A drone controller's two front grips swing out to clamp a phone. Design the left grip's lower half. Datum: controller centreline and face; x outboard, y away from the user, z up.

- Upper half meets it at z -28, with its front at y -43.5 and its hinge end at x 69. A slot in the front crosses the joint from x 36 to 61, up to 5.3 mm each way. Its screw bosses, for 1.7 mm screws, end at z -12, at (6.8, -37.3) and (32.5, -35).
- Case walls: y -31 outboard of x 38, y -21.7 inboard of x 30. The other grip starts at x 0.
- Hinge pin: 4 mm, at (63, -37.6), lower end at z -40. Swing 125°.
- Torsion spring round the pin: 7.6 mm across, z -15.2 to -36.5. Its lower leg runs 18 mm inboard with its far side at y -33.8, and gives 75 to 285 N·mm. Its upper leg runs into the case's wall between z -15.2 and -16.6.
- The case's hinge lug ends at z -15; the upper half is open below it, and the spring should be hidden.
- Rubber jaw: seats the phone's corner at (25, -37.1), facing 69° from x toward the case. From there it runs 24.5 mm inboard and 2 mm outboard, square to that heading, and 3.2 mm back; half height 7 below z -28, with a 2.5 mm flange.
- 100,000 a year.

The piece is an outer skin, a spring anchor and a jaw holder at once, so it is an ABS shell with 1.5 mm walls, moulded with its ribs inside. It is 16 mm deep, with a 7 mm round along the front for the fingers.

The spring sets the main load. A rib meets its leg 16 mm from the pin and takes up to 285/16 = 18 N. It is 1 mm wide at the foot and tied to the shell's wall and floor. It stands only 0.5 mm proud of the wall, so the leg squeezes it and doesn't bend it. At the leg it is 0.84 mm wide: at the 40 MPa or so that ABS bears, 18 N need a strip 18/(0.84 × 40) = 0.54 mm broad, which the round 1.3 mm wire makes by sinking in 0.06 mm. A boss below the coils holds the last 3.3 mm of the pin in a 4.14 mm bore. Even with the leg's whole 18 N at its mouth, 5.7 mm above the floor, it bends with under 5 MPa.

An apron rises from the joint to z -17. It shuts the upper half's opening to within 2 mm of the lug and hides the spring but for its top turn, which still shows: the upper leg needs that gap when the grip swings. So the spring is not wholly hidden, and it must be ordered blackened, to make that turn hard to see between the black shells.

Three ribs cradle the jaw, with a groove that traps its flange when the halves close. The screw bosses end high above the joint, so two deep cups reach up to them and let 6 mm screws do. The front also has half of a shallow slot.

On a 1.5 mm skin, ribs 1.6 to 2.4 mm thick at the foot would leave sink marks outside, and so would a solid boss, with about 4 mm of ABS round the pin's bore. So the ribs are 1 mm thick at the foot, two thirds of the skin, and the boss is a ring, 1.2 mm thick at the foot, that stands clear of the walls. The skin runs on under the bore at its 1.5 mm, and a 1 mm rib across the bore stops the pin's end.

The part in CadQuery (millimetres):

```python
"""Grip bottom left. It is drawn as the right one, with x outboard, and then mirrored, so that the finished part lies at negative x."""

import math
import cadquery as cq

THICK = 1.5
RIB = 1  # a rib's foot, two thirds of the skin, against sink marks outside
CLEAR = 1.9
HEAD_ROOM = 3.6
CUP = 5.6
CASE_NEAR = -31
CASE_NOTCH = -21.7
CASE_KNEE = (29.9, 38.4)
CASE_SEAM = -8
GRIP_PIVOT, GRIP_FRONT, GRIP_END, GRIP_Z, GRIP_ROUND, GRIP_SWING = (63, -37.6), -43.5, 69, (-1, -28, -44), 7, 125
GRIP_SCREWS, GRIP_LUG, GRIP_PIN, GRIP_PIN_Z = [(6.8, -37.3), (32.5, -35)], (7, 7), 4, (-40, -5)
GRIP_STOP = -55  # the heading, from its pin, of the square end of a shut grip's front wall, which is its stop when open
SPRING_WIRE = 1.3
SPRING_R = 3.15
SPRING_TURNS = 14.75
SPRING_PITCH = 1.35
SPRING_LEGS = (9.8, 18)
SPRING_TOP = CASE_SEAM - GRIP_LUG[1] - 0.9
SPRING_DROP = SPRING_TURNS * SPRING_PITCH
JAW_AT = (25, -37.1)
JAW_ANGLE = 69
JAW_HALF = 7
JAW_BACK = (-3.2, -1.4)
JAW_FLANGE = 2.5
JAW_RIBS = (3, 11, 20.2)


def polar(radius, angle):
    return radius * math.cos(math.radians(angle)), radius * math.sin(math.radians(angle))


def rect(x0, y0, x1, y1):
    return [(x0, y0), (x1, y0), (x1, y1), (x0, y1)]


def around(at, width, length):
    return rect(at[0] - width / 2, at[1] - length / 2, at[0] + width / 2, at[1] + length / 2)


def outline(points, z, inset=0.0):
    """A closed wire at height z through corners (x, y) or (x, y, radius), set in by inset."""
    corners = [cq.Vector(p[0], p[1], 0) for p in points]
    turn = math.copysign(1, sum(a.cross(b).z for a, b in zip(corners, corners[1:] + corners[:1])))
    ends = []
    for k, corner in enumerate(corners):
        a = (corner - corners[k - 1]).normalized()
        b = (corners[(k + 1) % len(corners)] - corner).normalized()
        p = corner + cq.Vector(-a.y - b.y, a.x + b.x, 0) * (turn * inset / (1 + a.dot(b))) + cq.Vector(0, 0, z)
        radius = points[k][2] if len(points[k]) > 2 else 0
        if radius:
            radius = max(radius - inset * math.copysign(1, turn * a.cross(b).z), 0.3)
            half = math.acos(a.dot(b)) / 2
            ends.append((
                p - a * (radius * math.tan(half)),
                p + (b - a).normalized() * (radius * (1 / math.cos(half) - 1)),
                p + b * (radius * math.tan(half)),
            ))
        else:
            ends.append((p,))
    edges = []
    for here, there in zip(ends, ends[1:] + ends[:1]):
        if len(here) == 3:
            edges.append(cq.Edge.makeThreePointArc(*here))
        edges.append(cq.Edge.makeLine(here[-1], there[0]))
    return cq.Wire.assembleEdges(edges)


def slab(points, start, end, draft, inset=0.0):
    """An outline drawn out from height start to end; it narrows toward end by the draft."""
    narrowing = abs(end - start) * math.tan(math.radians(draft))
    wires = [outline(points, start, inset), outline(points, end, inset + narrowing)]
    return cq.Workplane(obj=cq.Solid.makeLoft(wires, True))


def peg(at, d, start, end, draft=0.6):
    """A round boss or hole of diameter d at height start; it narrows toward end by the draft."""
    length = abs(end - start)
    tip = d / 2 - length * math.tan(math.radians(draft))
    way = cq.Vector(0, 0, math.copysign(1, end - start))
    return cq.Workplane(obj=cq.Solid.makeCone(d / 2, tip, length, cq.Vector(at[0], at[1], start), way))


def lug_edge(side, y, gap=0.0):
    """Where a side of the right grip's lug crosses y. The lug leans outward, so that the grip opens past square."""
    lean = math.radians(GRIP_SWING - 90)
    return GRIP_PIVOT[0] + side * (GRIP_LUG[0] / 2 + gap) / math.cos(lean) - (y - GRIP_PIVOT[1]) * math.tan(lean), y


def stop_face(reach, gap=0.0):
    """A point on the radial face of the right grip's stop."""
    along, across = polar(reach, GRIP_STOP), polar(gap, GRIP_STOP - 90)
    return GRIP_PIVOT[0] + along[0] + across[0], GRIP_PIVOT[1] + along[1] + across[1]


def grip_plan(front=0.0, end=0.0):
    """The right grip from above, with its front and its hinge end set back."""
    near = CASE_NEAR - 0.7
    share = 1 - front / (near - GRIP_FRONT)
    # the inner corner is bevelled, so that the two grips swing past each other
    return [
        (0.25, GRIP_FRONT + front, 0.8),
        (GRIP_END - end, GRIP_FRONT + front, 6 * share),
        (GRIP_END - end, near, 5.2 * share),
        (CASE_KNEE[1] - 0.3, near, 3),
        (CASE_KNEE[0] - 0.3, CASE_NOTCH - 0.7, 2),
        (1.8, CASE_NOTCH - 0.7, 0.8),
        (0.25, GRIP_PIVOT[1] + 4.6),
    ]


def grip_half(inset=0.0):
    """The right grip's outside below its seam, or the room in it."""
    _, seam, bottom = GRIP_Z

    def section(z, back):
        return outline(grip_plan(back, 1.2 * back), z, inset + (seam - z) * math.tan(math.radians(0.7)))

    # a quarter round along the front, which runs on round the hinge end
    rounds = []
    for angle in (0, 17, 34, 51, 66, 80):
        out, rise = polar(GRIP_ROUND - inset, angle)
        rounds.append(section(bottom + GRIP_ROUND - rise, GRIP_ROUND - inset - out))
    upper = cq.Solid.makeLoft([section(seam, 0), rounds[0]], True)
    return cq.Workplane(obj=upper).union(cq.Solid.makeLoft(rounds))


def grip_slot():
    """The stick-shaped slot across the seam in the grip's front; its point is only a dent."""
    z = GRIP_Z[1]

    def shape(half, depth):
        points = [(x, z + h) for x, h in half] + [(x, z - h) for x, h in reversed(half)]
        return cq.Workplane("XZ", origin=(0, GRIP_FRONT + depth, 0)).polyline(points).close().extrude(depth + 1)

    stick = shape([(36, 2.8), (41, 2.9), (46, 5.2), (57.3, 5.3)], 2.05)
    return stick.union(shape([(56, 4.6), (57.5, 4.6), (61, 1)], 0.55))


def slot_ribs(root):
    """The slot's back, and the three ribs that stand in it."""
    seam = GRIP_Z[1]
    back = slab(rect(35, GRIP_FRONT + 3.2, 58.6, GRIP_FRONT + 3.2 + RIB), root, seam, 0.5)
    return [back] + [slab(around((x, GRIP_FRONT + 2.4), RIB, 3), root, seam, 0.5) for x in (44, 54, 57.9)]


def window_plan(gap):
    x, y = GRIP_PIVOT
    return [stop_face(3, gap), stop_face(9, gap), (x + 15, y), (x + 15, y + 8), lug_edge(-1, y + 8, gap), lug_edge(-1, y, gap)]


def to_jaw(body):
    """Places a body in the jaw's frame: x points at the phone, y along its end."""
    return body.rotate((0, 0, 0), (0, 0, 1), JAW_ANGLE).translate((JAW_AT[0], JAW_AT[1], GRIP_Z[1]))


def jaw_room():
    """The jaw's bed in the lower half of the grip, with the groove for its flange."""
    back, front = JAW_BACK
    body = slab(rect(back - 0.15, -2.15, 25, 32), 0, -(JAW_HALF + 0.02), 0.8)
    groove = slab(rect(back - 0.15, -2.15, front + 0.15, JAW_RIBS[2] - 0.9), 0, -(JAW_HALF + JAW_FLANGE + 0.1), 0.8)
    return to_jaw(body.union(groove))


def jaw_ribs():
    """Three ribs cradle the jaw; the last one stops its flange."""
    root = GRIP_Z[2] - GRIP_Z[1]
    return [to_jaw(slab(rect(JAW_BACK[0] if y == JAW_RIBS[2] else -15, y - 0.8, 20, y - 0.8 + RIB), root, 0, 0.5)) for y in JAW_RIBS]


def make_grip_bottom_right():
    _, seam, bottom = GRIP_Z
    x, y = GRIP_PIVOT
    inside, coil_end, apron_top = grip_half(THICK / 2), SPRING_TOP - SPRING_DROP, SPRING_TOP - 1.1
    part = grip_half().cut(grip_half(THICK))
    for rib in slot_ribs(bottom):
        part = part.union(rib.intersect(inside))

    # the apron that shuts the upper half's window below the lug, and hides the spring
    apron = (
        slab(grip_plan(), seam, apron_top, 0.6)
        .cut(slab(grip_plan(), seam, apron_top, -0.6, THICK))
        .intersect(slab(window_plan(0.1), seam, apron_top, 0.6))
    )
    part = part.union(apron)

    # the hinge pin's boss, the rib that the spring's leg bears on, the jaw's bed and the screws' cups
    ring = peg(GRIP_PIVOT, GRIP_PIN + 2.5, bottom, coil_end - 0.9).cut(peg(GRIP_PIVOT, GRIP_PIN + 0.14, coil_end - 0.9, bottom))
    stop = slab(around(GRIP_PIVOT, GRIP_PIN + 1, RIB), bottom, GRIP_PIN_Z[0] - 0.2, 0.55)  # a rib across the bore, under the pin's end
    face, leg = y + SPRING_R + SPRING_WIRE / 2, x - SPRING_LEGS[1] + 2
    leg_rib = slab(rect(leg - RIB / 2, face - 0.08, leg + RIB / 2, CASE_NEAR), bottom, coil_end + 2, 0.55)
    for body in [ring, stop, leg_rib] + jaw_ribs():
        part = part.union(body.intersect(inside))
    for at in GRIP_SCREWS:
        above = cq.Workplane("XY", origin=(at[0], at[1], seam - 1)).rect(8, 8).extrude(-11 - (seam - 1))
        part = part.union(peg(at, CUP + 1, bottom + 1.2, -12).intersect(inside.union(above)))
        part = part.cut(peg(at, HEAD_ROOM + 0.6, bottom - 0.1, -12 - THICK))
        part = part.cut(cq.Workplane("XY", origin=(at[0], at[1], -15)).circle(CLEAR / 2).extrude(4))
    return part.cut(grip_slot()).cut(jaw_room())


result = make_grip_bottom_right().mirror("YZ")
```
